The brush frame of a floor robot swings through 7.5 degrees on two 4.4 mm pins, and this part keeps one pin down in its open saddle. Taking the middle of a nearby post's top as zero, the post is 6.8 mm across with a 2.3 mm pilot hole, the pin's axis lies level with that top and runs from 4 to 11.5 mm, the saddle supports it from 8.1 to 11.1 mm and is 10 mm wide, and the moving arm starts at 11.5 mm. When the robot grounds on a sill the pin lifts with up to 11 N; the place is dusty, the frame must come out for repair, and the yearly need is 100,000.

The pin lifts with 11 N at most, so one screw on the post is enough. The cap is a 2 mm plate, 15.1 × 10 mm, that lies on both post and saddle and so can't turn down over the pin.

A half-round bridge of 4.2 mm radius rises over the pin. Its bore has 2.35 mm radius, 0.15 mm more than the pin, so the frame swings freely with some dust in the joint. The bore starts 0.2 mm before the pin's end, and the plate stops 0.4 mm short of the moving arm.

The weakest section is through the 3.2 mm screw hole: 11 N × 11.1 mm, at the cap's far end, over 6.8 × 2² / 6 mm³ is 27 MPa, which ABS carries for a rare load. The cap is moulded flat side down, with the core forming the half bore, so it needs no slide. It is symmetrical about the pin's axis, and one mould serves both sides.

The part in CadQuery (millimetres):

```python
"""Hinge cap. Its screw is at the origin, and the trunnion lies along +x."""

import cadquery as cq

THIN = 2
DRAFT = 1
CLEAR = 3.2
HINGE_R = 2.2
HINGE_ARM_X = (76, 79.5)
HINGE_POST_X = 64.5


def rect(x0, x1, y0, y1, radius=0):
    sketch = cq.Sketch().push([((x0 + x1) / 2, (y0 + y1) / 2)]).rect(x1 - x0, y1 - y0).reset()
    return sketch.vertices().fillet(radius).reset() if radius else sketch


def pad(sketch, height, draft=DRAFT):
    """The outline at z = 0, drawn upward; it narrows on the way by the draft."""
    return cq.Workplane("XY").placeSketch(sketch).extrude(height, taper=draft)


def across(radius, x0, x1):
    """A round bar about the x axis."""
    return cq.Workplane("YZ", origin=(x0, 0, 0)).circle(radius).extrude(x1 - x0)


end = HINGE_ARM_X[0] - 0.4 - HINGE_POST_X
cap = (
    pad(rect(-4, end, -5, 5, 1), THIN)
    .union(across(HINGE_R + THIN, 3.2, end + 1).intersect(pad(rect(3.3, end - 0.1, -6, 6), 6)))
    .cut(across(HINGE_R + 0.15, 3.7 + 0.1, end + 1))
    .cut(cq.Workplane("XY").circle(CLEAR / 2).extrude(THIN))
)

result = cap
```
